When a bonding tool touches the work, a lever lifts off its rest and this pin, one half of that rest, breaks a 10 mA signal circuit. It is pressed into an insulating plastic bush with a 3 mm bore, 9 mm long; from the bush's front face, it must meet the flat, gold-plated 2.3 mm end of an M3 screw 3 mm ahead, and a wire is soldered to it behind the bush. The parts close about 1,200 times an hour with 0.6 N, in clean indoor air, and may meet slightly out of square; output is 300 a year.

A small current and a light force need clean metal on both sides, so the pin is turned from C360 brass and plated with gold over nickel, like the screw that it meets.

The tip is a shallow crown of 6 mm radius on a 2.9 mm end. It touches the flat screw near its middle even if the two lean a few degrees, where a flat tip would ride on its edge. A sharper point would wear through the plating sooner.

The shank is 3.06 mm in diameter and knurled, so it grips the 3 mm plastic bore. A 4.6 mm flange, 1 mm thick, stops against the bush's face and fixes the tip 3 mm ahead of it. The shank is 13 mm long, so 4 mm stands out behind the bush for the soldered wire. Its end is tapered to start the press.

The model, in build123d:

```python
"""Contact pin. Its tip points to +z; the bush's front face is at z = 1."""

import math
from build123d import *

ADD = Mode.ADD


def polar(radius, degrees):
    return radius * math.cos(math.radians(degrees)), radius * math.sin(math.radians(degrees))


CONTACT_R = 1.5
CONTACT_TIP = 4
CONTACT_CROWN = 6


def outline(*corners):
    """A closed sketch through (u, v) or (u, v, corner radius)."""
    with BuildSketch(mode=Mode.PRIVATE) as sketch:
        Polygon(*[c[:2] for c in corners], align=None)
        for c in corners:
            if len(c) > 2 and c[2] > 0:
                fillet(sketch.vertices().sort_by_distance((*c[:2], 0))[0], c[2])
    return sketch.sketch


def arcs(*points, curve=ThreePointArc):
    """A closed sketch of three-point curves: corner, a point on the way, corner, and so on."""
    corners = points[::2]
    with BuildSketch(mode=Mode.PRIVATE) as sketch:
        with BuildLine():
            for a, m, b in zip(corners, points[1::2], corners[1:] + corners[:1]):
                if m:
                    curve(a[:2], m, b[:2])
                else:
                    Line(a[:2], b[:2])
        make_face()
        for c in corners:
            if len(c) > 2 and c[2] > 0:
                fillet(sketch.vertices().sort_by_distance((*c[:2], 0))[0], c[2])
    return sketch.sketch


def turned(*profile, mode=ADD):
    revolve(Plane.XZ * outline(*profile), Axis.Z, mode=mode)


centre = Vector(0, CONTACT_TIP - CONTACT_CROWN)
rim, halfway = (tuple(centre + polar(CONTACT_CROWN, 90 - a))[:2] for a in (14, 7))
with BuildPart() as pin:
    turned((0, -12), (1.2, -12), (CONTACT_R + 0.03, -11.5), (CONTACT_R + 0.03, 1), (2.3, 1), (2.3, 2), (0, 2))
    revolve(Plane.XZ * arcs((0, 2), None, (rim[0], 2), None, rim, halfway, (0, CONTACT_TIP), None), Axis.Z)

result = pin.part
```
